This is the front cover of a robot's column, between its base and its bending waist, and it must let some of the electronics' warm air out. Coordinates start on the floor, in the robot's middle plane and 12 mm in front of the drive wheels' axles (x left, y back, z up): the column's side faces lie at x = ±99, with M4 threads at y = -88, z = 440 and y = -44, z = 690, reachable from the side until the side covers go on. The column's front edge stands at y = -122 up to z = 400, and leans back to -56 at z = 700 and -42 at z = 802. Below, the base cover ends at z = 356 with its nose at y = -168; the side covers meet this one along lines from x = ±168 at z = 350 to ±104 at z = 795. Each side cover has a pillar, 12 mm thick, that runs in behind this one to the column's side at y = -84, z = 380. The waist swings above z = 797, and the fully bent chest comes down to y = -135 at z = 780. Two a year, no load but knocks.

I don't want screw heads on the face people see, and the column can be reached from the side before the side covers go on. So four ribs, 4 mm thick and 20 high, run back from the front wall and lie against the column's sides. Their M4 screws go in sideways and are hidden later.

The panel is sintered in PA12 with 3 mm walls, then filled and painted; ribs and a tapering, curved front in one piece suit that, and two a year don't suit a mould. It follows the base's outline at its foot and draws back as it rises. It ends just under z = 795, below the swinging waist, and stays well behind the bent chest.

Ninety-five holes of 3 mm let air out. Their middle is at z = 617, so that the top row of eleven goes through the front wall of the raised step. With all the holes 3 mm lower, that row would run along the step's 3 mm floor, and leave only 0.8 mm under each hole. The side edges stop 0.3 mm short of the seam line, half of a 0.6 mm gap. Two fine grooves cross the front.

The part in FreeCAD (millimetres):

```python
"""Skirt front."""

import math
import FreeCAD as App
import Part
from FreeCAD import Vector

WALL = 3
SEAM = 0.3
SKIRT_ROWS = [(356.6, 197, -205, -116, 138, 380, 30, 20), (500, 172, -160, -85, 138, 320, 26, 20), (640, 151, -124, -57, 138, 260, 22, 20),
              (770, 141, -98, -40, 138, 240, 20, 20), (888, 140, -88, -36, 138, 240, 20, 20)]
SKIRT_SEAM = (168, 104)  # half width of the front panel at its foot and under the cheeks
GROOVE_W, GROOVE_DEEP = 1.2, 0.8  # seams within a cover
CHEEK_Z = 800
COLUMN_X = 99
X, Y, Z = Vector(1, 0, 0), Vector(0, 1, 0), Vector(0, 0, 1)
AXES = {"x": X, "y": Y, "z": Z}
PLANES = {"x": App.Rotation(Vector(1, 1, 1), 120), "y": App.Rotation(X, 90), "z": App.Rotation()}


def outline(corners, inset=0.0):
    """A face from corners (u, v) or (u, v, radius), drawn `inset` further in."""
    points = [Vector(c[0], c[1], 0) for c in corners]
    turn = math.copysign(1, sum(a.cross(b).z for a, b in zip(points, points[1:] + points[:1])))
    arcs = []
    for k, corner in enumerate(corners):
        before = (points[k] - points[k - 1]).normalize()
        after = (points[(k + 1) % len(points)] - points[k]).normalize()
        half, side = before.getAngle(after) / 2, math.copysign(1, before.cross(after).z)
        toward = (after - before).normalize()
        tip = points[k] + toward * (side * turn * inset / math.cos(half))
        r = max(corner[2] - side * turn * inset, 0.5) if len(corner) > 2 and corner[2] else 0
        arcs.append((tip - before * (r * math.tan(half)), tip + toward * (r * (1 / math.cos(half) - 1)), tip + after * (r * math.tan(half))))
    edges = []
    for (start, middle, end), following in zip(arcs, arcs[1:] + arcs[:1]):
        if (end - start).Length > 1e-6:
            edges.append(Part.Arc(start, middle, end).toShape())
        if (following[0] - end).Length > 1e-6:
            edges.append(Part.LineSegment(end, following[0]).toShape())
    return Part.Face(Part.Wire(edges))


def both_sides(half):
    """Corners of the right half, and their mirror image."""
    return half + [(-c[0], *c[1:]) for c in reversed(half) if c[0]]


def section(corners, axis, at, inset=0.0):
    """That outline across x (in y, z), y (in x, z) or z (in x, y)."""
    face = outline(corners, inset)
    face.Placement = App.Placement(AXES[axis] * at, PLANES[axis])
    return face


def prism(corners, axis, start, end, inset=0.0):
    return section(corners, axis, start, inset).extrude(AXES[axis] * (end - start))


def plan(row, inset=0.0):
    z, half, nose, corner, rear, r_nose, r_front, r_rear = row
    return section(both_sides([(0, nose, r_nose), (half, corner, r_front), (half, rear, r_rear)]), "z", z, inset)


def leaning(rows, wall):
    """Sections through the rows, drawn in so far that a leaning wall keeps its thickness."""
    slopes = [max(abs(b[1] - a[1]), abs(b[2] - a[2])) / (b[0] - a[0]) for a, b in zip(rows, rows[1:])]
    return [plan(row, wall * math.hypot(1, max(slopes[max(k - 1, 0):k + 1]))) for k, row in enumerate(rows)]


def perforate(shape, centre, columns, rows, pitch, d, depth):
    """Staggered holes that run along y from the plane of `centre`."""
    holes = []
    for v in range(rows):
        for u in range(columns - v % 2):
            offset = Vector((u - (columns - 1) / 2 + v % 2 / 2) * pitch, 0, (v - (rows - 1) / 2) * pitch * 0.87)
            holes.append(Part.makeCylinder(d / 2, depth, centre + offset, Y))
    return shape.cut(holes)


APRON_TABS = [(side, y, z) for side in (1, -1) for y, z in [(-88, 440), (-44, 690)]]
TAB_FLOOR, TAB_HOLE = 4, 5


def skirt_skin(wall=0):
    # the two raised steps under the waist
    pads = prism([(-40, 790), (-88, 790), (-106, 742), (-106, 700), (-122, 688), (-113, 650), (-40, 650)], "x", -62 + wall, 62 - wall, wall)
    pads = pads.common(prism(both_sides([(0, -132, 100), (62, -104, 6), (66, -30)]), "z", 640, 800, wall))
    skin = Part.makeLoft([face.OuterWire for face in leaning(SKIRT_ROWS, wall)], True, False, False, 8)
    return skin.fuse(pads).removeSplitter()


def tabs():
    """Ribs that lie on the frame's side at each place, and run toward the cover."""
    return [Part.makeBox(TAB_FLOOR, 140, 20, Vector(side * (COLUMN_X + TAB_FLOOR / 2) - TAB_FLOOR / 2, y - 130, z - 10))
            for side, y, z in APRON_TABS]


def drill_tabs(shape):
    return shape.cut([Part.makeCylinder(TAB_HOLE / 2, TAB_FLOOR, Vector(side * COLUMN_X, y, z), X * side) for side, y, z in APRON_TABS])


def skirt_shell():
    room = skirt_skin(WALL).cut(tabs())
    shell = drill_tabs(skirt_skin().cut(room))
    shell = perforate(shell, Vector(0, -170, 617), 11, 9, 11, 3, 90)  # the top row passes just above the raised step's floor
    for row in SKIRT_ROWS[1:3]:  # two seams across the front and round its corners
        groove = Part.makeBox(400, 190, GROOVE_W, Vector(-200, -200, row[0] - GROOVE_W / 2))
        core = plan(row, GROOVE_DEEP).translated(Z * -GROOVE_W).extrude(Z * (2 * GROOVE_W))
        shell = shell.cut(groove.cut(core))
    return shell


def apron_region(grow):
    low, high = SKIRT_SEAM
    return both_sides([(low + grow, 350), (high + grow, CHEEK_Z - 5 + grow)])


region = prism(apron_region(-SEAM), "y", -300, -30)
panel = skirt_shell().common(region)

result = panel
Part.show(result)
```
